A mower's cutting deck hangs at the rear from two of these, each on a 12 mm pin carried by a lifting crank. The pin's axis is 56 mm above the deck's 3 mm top plate; the pin must lift without lost height but be free to move 2 mm forward and back, because the front pins and the tie rods already fix the deck lengthwise. With the deck jammed at its lowest, the pin can push up with 1,160 N; between the crank's face and the pin's washer there are 14.6 mm, in which the deck also needs at least 2 mm of sideways float each way, and 2,000 are wanted a year for use in wet clippings.

The freedom asked for is a slot: 12.4 mm high, so the pin has little play in height, with 4 mm between its end centres. I put it in a flat blank of 8 mm S235, laser-cut. That thickness fits the 14.6 mm space with the float to spare. The pin bears on the slot's flat top along a line 8 mm long, with 1,160 / 8 = 145 N/mm, so the peak pressure is 0.418 × √(145 × 210,000 / 6) = 940 MPa. S235 yields under a line contact from about 1.8 × 235 = 420 MPa, so a jam presses a faint mark into the slot, about 0.001 mm deep, which does no harm. Low wear can't be claimed from the pressure, though: the slot has no bush, and its play in height must be checked in service. The slot is kept free of paint, which would close up the fit. Bare S235 rusts in wet clippings, so the slot is greased when the pin goes in, and again at each service.

About 11 mm of metal stands above and beside the slot, so strength there is ample. The lug widens from 30 mm at the top to 64 mm at the foot, for a long weld on thin plate. A 30 mm tab enters a slot in the deck by 2.5 mm and sets the lug's place for the welder.

The part in build123d (millimetres):

```python
"""Rear deck lug. The pin is at the origin, in the middle of its slot."""

import math
from build123d import *

RAIL_Z = 326
PIN_PLAY = 0.2
PIVOT_X = (-310, 80)
PIVOT_PIN = 12
CRANK_ARM = 145
CRANK_DROP = 10
DECK_LUG_T, DECK_LUG_W, DECK_LUG_R, DECK_LUG_TAB = 8, 64, 17, 30
DECK_FLOAT = 2  # the pin's travel each way along the slot; without it the tie rods would fight the spacing of the front and rear lugs
CUT_RANGE = (20, 150)
CUT_Z = CUT_RANGE[1] - CRANK_ARM * math.sin(math.radians(CRANK_DROP))
DECK_OVER_CUT = 120
DECK_Z = CUT_Z + DECK_OVER_CUT
DECK_T = 3


def polar(radius, angle, centre=(0, 0)):
    return centre[0] + radius * math.cos(math.radians(angle)), centre[1] + radius * math.sin(math.radians(angle))


def outline(points, radii=0, plane=Plane.XY):
    """A polygon with rounded corners: one radius for all, or one for each."""
    radii = radii if isinstance(radii, (tuple, list)) else [radii] * len(points)
    turning = sum(a[0] * b[1] - a[1] * b[0] for a, b in zip(points, [*points[1:], points[0]]))
    with BuildSketch(plane) as sketch:
        Polygon(*(points if turning > 0 else points[::-1]), align=None)
        for point, radius in zip(points, radii):
            if radius:
                fillet(sketch.vertices().sort_by_distance((*point, 0))[0], radius)
    return sketch.sketch


DECK_PINS = [polar(CRANK_ARM, -CRANK_DROP, (x, RAIL_Z)) for x in PIVOT_X]


def lug_outline(foot, width, top, top_width, corner, tab):
    """A lug that stands on the deck at y = foot, with a tab that stops just inside the sheet."""
    half = [(tab / 2, foot - DECK_T + 0.5), (tab / 2, foot), (width / 2, foot), (top_width / 2, top)]
    return outline(half + [(-x, y) for x, y in half[::-1]], (0, 0, 0, corner, corner, 0, 0, 0))


DECK_LUG_SIZES = (DECK_Z - DECK_PINS[0][1], DECK_LUG_W, DECK_LUG_R, 2 * DECK_LUG_R - 4, 14, DECK_LUG_TAB)

with BuildPart() as lug:
    with BuildSketch():
        add(lug_outline(*DECK_LUG_SIZES))
        SlotCenterToCenter(2 * DECK_FLOAT, PIVOT_PIN + 2 * PIN_PLAY, mode=Mode.SUBTRACT)
    extrude(amount=DECK_LUG_T / 2, both=True)

result = lug.part
```
